- Carry carbide rods straight and apart through sintering, ten boats stacked on a flat hearth.
- Datum: centre of the underside; X across, Y along, Z up.
- Rods: 17 along Y at 10 mm pitch, centred, up to 350 mm long. Diameters run from 9.5 mm unsintered to 2.5 mm sintered; rods shrink in place. Tops below Z 17.
- Spacer strips: square-sawn graphite, 4.0 to 4.1 mm thick, 59.8 mm long, 13 mm high, on edge along Y. Centres at X ±94 and Y 0, ±150; feet at Z 7.5.
- The next, identical boat lies 19 mm higher, located by these strips.
- Loads: 40 N of rods; 450 N through the strips; lifted full by its long edges.
- Rod support straight within 0.15 mm; one 0.5 mm recut.
- 1,600 °C, vacuum to atmospheric, hydrogen, argon, carbon monoxide.
- Room 380 x 210 mm; at most 1.2 kg.
- 2,000 a year.

Rods that shrink in place need a support that fits every diameter, so each lies in a 90° V-groove, 4.8 mm deep and open at both ends. A 2.5 mm rod still clears the root by 0.5 mm, and a 9.5 mm rod tops out at Z 16.7.

Fine-grain graphite stands the heat and gases. It is milled dry from slab, because it cannot be moulded this straight. The 10 mm plate keeps 5.2 mm under the roots: 0.9 MPa when lifted full, with depth to spare for the recut.

Crests keep a 0.4 mm land, and ridge ends a 2 mm chamfer, against chipping.

The strips stand in slots 4.2 mm wide and 2.5 mm deep. Relieved corners let their square ends reach the floor. Seats underneath, 5 mm wide and 1.5 mm deep, drop over the strips below. Their round corners lie beyond the strip ends. 6 mm of graphite stays between slot and seat.

The model, in CadQuery:

```python
"""Boat."""

from math import radians, sqrt, tan
import cadquery as cq

LENGTH = 360
WIDTH = 200
THICKNESS = 10
EDGE_BREAK = 0.3  # chamfer on the rims of both faces, against chipping
GROOVES = 17
PITCH = 10
GROOVE_ANGLE = 90  # seats rods on two lines, from 2.5 across as sintered to 9.5 unsintered
CREST = 0.4  # land on each ridge, level with the rails
RIDGE_CHAMFER = 2  # blunts both ends of each ridge
GROOVE_WIDTH = PITCH - CREST
GROOVE_DEPTH = GROOVE_WIDTH / 2 / tan(radians(GROOVE_ANGLE / 2))  # to the sharp root
GROOVE_SPAN = (GROOVES - 1) * PITCH  # first root to last
SLOTS = 3  # in each rail
SLOT_LENGTH = 60
SLOT_WIDTH = 4.2  # a strip has 0.2 of play, across and along
SLOT_DEPTH = 2.5
SLOT_ROWS = 188  # rail to rail
SLOT_PITCH = (LENGTH - SLOT_LENGTH) / (SLOTS - 1)
RELIEF_R = 0.6  # the square corners are relieved, so that a strip reaches the floor
RELIEF = RELIEF_R * sqrt(2)  # along each wall
SEAT_WIDTH = 5  # a seat under each slot drops over the strip below and locates the boat
SEAT_DEPTH = 1.5
SEAT_R = 2  # its round corners lie beyond the strip's ends
SEAT_LENGTH = SLOT_LENGTH + 2 * SEAT_R

top = (0, 0, THICKNESS)

# Plate
boat = (
    cq.Workplane("XY")
    .box(WIDTH, LENGTH, THICKNESS, centered=(True, True, False))
    .edges("#Z")
    .chamfer(EDGE_BREAK)
)

# Rod grooves, open at both ends
groove = cq.Sketch().polygon(
    [(-GROOVE_WIDTH / 2, 0), (0, -GROOVE_DEPTH), (GROOVE_WIDTH / 2, 0), (-GROOVE_WIDTH / 2, 0)]
)
grooves = (
    cq.Workplane("XZ", origin=top)
    .rarray(PITCH, 1, GROOVES, 1)
    .placeSketch(groove)
    .extrude(LENGTH / 2, both=True)
)
boat = boat.cut(grooves)

# Chamfers across the ridge ends; the rails keep only their edge break
ridge_ends = (
    cq.Workplane("YZ", origin=top)
    .polyline([(LENGTH / 2, 0), (LENGTH / 2 - RIDGE_CHAMFER, 0), (LENGTH / 2, -RIDGE_CHAMFER)])
    .close()
    .extrude(GROOVE_SPAN / 2, both=True)
    .mirror("XZ", union=True)
)
boat = boat.cut(ridge_ends)

# Spacer slots; the outer ones run out through the ends
slots = (
    cq.Sketch()
    .rarray(SLOT_ROWS, SLOT_PITCH, 2, SLOTS)
    .rect(SLOT_WIDTH, SLOT_LENGTH)
    .reset()
    .rarray(SLOT_ROWS, SLOT_PITCH, 2, SLOTS - 1)  # reliefs at both ends of each land
    .rarray(SLOT_WIDTH - RELIEF, SLOT_PITCH - SLOT_LENGTH + RELIEF, 2, 2)
    .circle(RELIEF_R)
    .reset()
    .clean()
)
boat = boat.cut(cq.Workplane("XY", origin=top).placeSketch(slots).extrude(-SLOT_DEPTH))

# Stacking seats in the underside; the middle ones also locate lengthwise
seat = cq.Sketch().rect(SEAT_WIDTH, SEAT_LENGTH).vertices().fillet(SEAT_R).reset()
seats = (
    cq.Workplane("XY")
    .rarray(SLOT_ROWS, SLOT_PITCH, 2, SLOTS)
    .placeSketch(seat)
    .extrude(SEAT_DEPTH)
)
boat = boat.cut(seats)

result = boat
```
